This wheel takes the drive from a servo's motor and hands it to a bronze pinion that sits in its middle.

Take the deck under it as zero height. The motor's pinion has 12 teeth of module 0.4, 20°, shifted by +0.4. It stands 14 mm from your axis and reaches from 0 to 2.5 mm. It gives 16 mN·m at stall and runs at 13,000 rpm.

The bronze pinion has the same 12-tooth form. Its lower end is a stub from 0.5 to 2.2 mm, turned down to 5.1 mm over the tips and 4.1 mm at the roots, with a wider shoulder at 2.2 to rest on. The two must never slip or come apart. A 5.8 mm bush flange below ends at 0.4, the housing leaves a radius of 12.1 mm, and another wheel passes above from 2.85 mm. 10,000 a year, greased.

At 14 mm centres and module 0.4, a 12-tooth pinion needs a wheel of 58. The teeth are shifted inwards by 0.4 module to match the pinion, which gives a tip radius of 11.84 mm and clears the housing by 0.26 mm.

The load is light: 16 mN·m / 2.4 mm = 6.7 N. On a 1.5 mm face that is about 33 MPa at the tooth root, so free-cutting brass will do. The blank is a plain turned disc, broached first and then hobbed on that hole, so the teeth run true to it.

The hole is toothed like the stub. It is 5.08 mm over the tips, 0.02 mm tight, which holds and centres the wheel; at the roots it is 4.2 mm and stays clear. Torque goes through twelve teeth and not through friction.

Resting on the shoulder, the wheel clears the flange by 0.3 mm.

The part in build123d (millimetres):

```python
"""Gear 1 wheel. The origin is on its axis at its underside, 0.7 mm above the deck."""

from math import acos, cos, degrees, pi, radians, sin, tan
from typing import NamedTuple
from build123d import *

class Teeth(NamedTuple):
    """Involute teeth; shift, addendum and root radius in modules, backlash in mm off the tooth's thickness."""

    module: float
    count: int
    shift: float
    pressure: float = 20
    backlash: float = 0.035
    addendum: float = 1
    root_r: float = 0

    @property
    def tip_d(self):
        return self.module * (self.count + 2 * self.addendum + 2 * self.shift)

    @property
    def root_d(self):
        return self.module * (self.count - 2.5 + 2 * self.shift)

    @property
    def base_d(self):
        return self.module * self.count * cos(radians(self.pressure))

    def half_angle(self, d):
        """Half the angle that a tooth spans at diameter d, in degrees."""
        angle, there = radians(self.pressure), acos(min(self.base_d / d, 1))
        thickness = self.module * (pi / 2 + 2 * self.shift * tan(angle)) - self.backlash
        return degrees(thickness / (self.module * self.count) + tan(angle) - angle - tan(there) + there)


def mesh(module, pinion, wheel, shift=0.4):
    return Teeth(module, pinion, shift), Teeth(module, wheel, -shift)


MOTOR_PINION, WHEEL_1 = mesh(0.4, 12, 58)
PINION_1, WHEEL_2 = mesh(0.4, 12, 58)
STUB_D = 5.1
STUB_PRESS = 0.02
WHEEL_1_FACE = 1.5
WHEEL_1_BORE = 4.2


def polar(d, angle):
    return d / 2 * cos(radians(angle)), d / 2 * sin(radians(angle))


def toothed(teeth, root_d=None, tip_d=None):
    """Outline of a gear with a tooth on +x, cut off at other diameters if these are given."""
    root_d, tip_d = root_d or teeth.root_d, tip_d or teeth.tip_d
    start_d, pitch = max(root_d, teeth.base_d), 360 / teeth.count
    steps = [start_d + (tip_d - start_d) * share for share in (0, 0.15, 0.4, 0.7, 1)]
    foot, crest = teeth.half_angle(start_d), teeth.half_angle(tip_d)
    with BuildLine() as tooth:
        for side in (-1, 1):
            Spline(*[polar(d, side * teeth.half_angle(d)) for d in steps])
            if start_d > root_d:
                Line(polar(root_d, side * foot), polar(start_d, side * foot))
        ThreePointArc(*[polar(tip_d, angle) for angle in (-crest, 0, crest)])
        ThreePointArc(*[polar(root_d, angle) for angle in (foot, pitch / 2, pitch - foot)])
    outline = Face(Wire([edge.rotate(Axis.Z, k * pitch) for k in range(teeth.count) for edge in tooth.edges()]))
    if teeth.root_r:
        outline = outline.fillet_2d(teeth.root_r * teeth.module, [v for v in outline.vertices() if Vector(v).length < root_d / 2 + 0.01])
    return outline


with BuildPart() as wheel:
    extrude(toothed(WHEEL_1), WHEEL_1_FACE)
    # The toothed hole carries the torque, and is tight on the tips of the stub
    extrude(toothed(PINION_1, WHEEL_1_BORE, STUB_D - STUB_PRESS), WHEEL_1_FACE, mode=Mode.SUBTRACT)

result = wheel.part
```
